In a cleaning robot's travel drive, an intermediate gear runs on a fixed pin that stands out from an aluminium plate.

Datum: the plate's outer face, positive outward.

- Plate: 8 mm thick, with a 12 mm hole. Both its faces can be reached during assembly.
- Gear: turns on a 6201 bearing (12 × 32 × 10) that lies from 9 to 19 mm. The bearing is pressed into the gear; its inner ring stands still and is about 18.4 mm across outside.
- The gear and its bearing must come off outward without disturbing the pin.
- Load: two tooth forces that nearly add up, 1410 N at worst, square to the pin at the middle of the teeth, which lie from 9 to 21 mm.
- A cover closes the space 40 mm out.
- Greased gears, some dust and moisture.
- Needed: 400 a year.

The load acts 15 mm from the plate, so the pin has to be clamped as well as fitted. An 11.98 mm spigot enters the hole, and an 18 mm collar seats on the plate's face. An M6 thread in the spigot's end draws the collar down. Its screw comes from the plate's inner face, over an 18 mm washer that spans the hole; the head alone would slip in. The spigot is 7.5 mm long, half a millimetre short of the plate, so the clamping force goes into the plate.

The bending moment at the face is 1410 × 15 = 21.2 N m. On a 12 mm section with a 6 mm bore that is about 133 MPa, acceptable in stainless 303.

The collar is 9 mm long and sets the bearing's place, touching only its inner ring. Since that ring stands still, the journal is a slip fit of 11.99 mm. A circlip groove at 19 mm holds the ring, and releases it outward. The pin is turned from bar in two chuckings.

CAD program (build123d, mm):

```python
"""Idler pin. z = 0 lies on the plate's outer face. The bearing's inner ring stands still, so it slips on, up to the collar."""

from build123d import *

BREAK = 0.5  # lead-in chamfer
PITCH = {3: 0.5, 4: 0.7, 5: 0.8, 6: 1, 8: 1.25, 10: 1.5}
PLATE_T = 8
IDLER_BEARING = (12, 32, 10)
GEAR_OUT = 17
IDLER_PIN_D, IDLER_COLLAR, IDLER_SPIGOT, IDLER_THREAD = 12, 18, 7.5, 12
CIRCLIP = {20: (19, 1.2, 4, 2.6), 12: (11.5, 1, 3.3, 1.8), 10: (9.6, 1, 3.3, 1.8)}  # DIN 471: groove, thickness, lug, ring
CLIP_PLAY, CLIP_END = 0.1, 3
DOWN = (Align.CENTER, Align.CENTER, Align.MAX)


def turned(outside, bore=None, edge=BREAK):
    """Half section of a turned piece. Outside and bore are lists of z, diameter, z, diameter, ... z.
    Free corners are chamfered, and the step up to a bearing's seat is a short cone."""
    def chain(steps):
        return [Vector(steps[i] / 2, steps[k]) for i in range(1, len(steps), 2) for k in (i - 1, i + 1)]
    loop = chain(outside) + chain(bore or [outside[0], 0, outside[-1]])[::-1]
    points = []
    for before, p, after in zip(loop[-1:] + loop, loop, loop[1:] + loop):
        for near, far in ((before, after), (after, before)):
            if 0 < near.X - p.X < 0.1:
                p += (far - p).normalized()
        free = p.X > 0 and (p - before).cross(after - p).Z > 0 and min((p - before).length, (after - p).length) > 1.9 * edge
        points += [p + (q - p).normalized() * edge for q in (before, after)] if free else [p]
    with BuildSketch() as section:
        Polygon(*points, align=None)
    return Plane.XZ * section.sketch


def blind_thread(d, depth):
    """A tapped hole that runs down from z = 0, with the tap drill's run-out under it."""
    with BuildPart() as hole:
        Cylinder(d / 2, depth, align=DOWN)
        Cylinder((d - PITCH[d]) / 2, depth + 3 * PITCH[d], align=DOWN)
    return hole.part


def clip_groove(d, at, way=1):
    """The ring of metal that a circlip's groove takes out, from the face that the clip holds."""
    with BuildPart() as groove:
        with BuildSketch(Plane.XY.offset(at)):
            Circle(d)
            Circle(CIRCLIP[d][0] / 2, mode=Mode.SUBTRACT)
        extrude(amount=way * (CIRCLIP[d][1] + CLIP_PLAY))
    return groove.part


IDLER_CLIP = GEAR_OUT - PLATE_T + IDLER_BEARING[2]

with BuildPart() as pin:
    revolve(turned([-IDLER_SPIGOT, IDLER_PIN_D - 0.02, 0, IDLER_COLLAR, GEAR_OUT - PLATE_T, IDLER_BEARING[0] - 0.01, IDLER_CLIP + CLIP_END]), Axis.Z)
    add(clip_groove(IDLER_BEARING[0], IDLER_CLIP), mode=Mode.SUBTRACT)
    with Locations(Location((0, 0, -IDLER_SPIGOT), (180, 0, 0))):
        add(blind_thread(6, IDLER_THREAD), mode=Mode.SUBTRACT)

result = pin.part
```
